Front frame for a touch display on an indoor robot. It closes the gap between monitor and case. Measure from the picture's centre.

- The case is a box with an outside of 296 x 256 mm; its rim is the mounting plane.
- Six M4 standoffs end in that plane, at x -121, 0 and 121, y +116 and -116.
- The monitor's own frame, 260 x 208 mm with 2 mm corners, comes through and stands 1.5 mm above the plane. It may shift slightly on its mounts and mustn't be squeezed.
- The monitor's frame shouldn't stand proud of the finished front, where sleeves and fingers pass.
- Loads: fingers and leaning hands only.
- Two a year.

A flat frame does everything here, so it is laser-cut from 5052 sheet, tumbled to break the edges that people touch, and powder coated black.

Thickness follows from the monitor: its frame rises 1.5 mm, and 2.28 mm sheet leaves it 0.8 mm below the front. With 1.52 mm sheet the two would be flush on paper, and any tolerance would leave an edge standing out.

The opening is 261.2 x 209.2 mm, which gives 0.6 mm of play all round, so the bezel never loads the touch panel. Outside it measures 298 x 258 mm, 1 mm beyond the case on every side, to hide the rim. That leaves strips 18 mm wide at the sides and 24 mm above and below. The six 4.5 mm holes lie in the wider strips.

The part in CadQuery (millimetres):

```python
"""Bezel."""

import cadquery as cq

MEDIUM = 2.28
CLEAR = {2: 2.4, 3: 3.4, 4: 4.5, 5: 5.5, 6: 6.6}
SCREEN = (298, 258)
BEZEL_SCREWS = [(x, y) for x in (-121, 0, 121) for y in (-116, 116)]
INNER_FRAME = (260, 208)
INNER_FRAME_PLAY = 0.6

window = (
    cq.Workplane("XY")
    .rect(*(v + 2 * INNER_FRAME_PLAY for v in INNER_FRAME))
    .extrude(MEDIUM)
    .edges("|Z")
    .fillet(2.5)
)

bezel = (
    cq.Workplane("XY")
    .rect(*SCREEN)
    .extrude(MEDIUM)
    .edges("|Z")
    .fillet(2.5)
    .cut(window)
    .pushPoints(BEZEL_SCREWS)
    .circle(CLEAR[4] / 2)
    .cutThruAll()
)

result = bezel
```
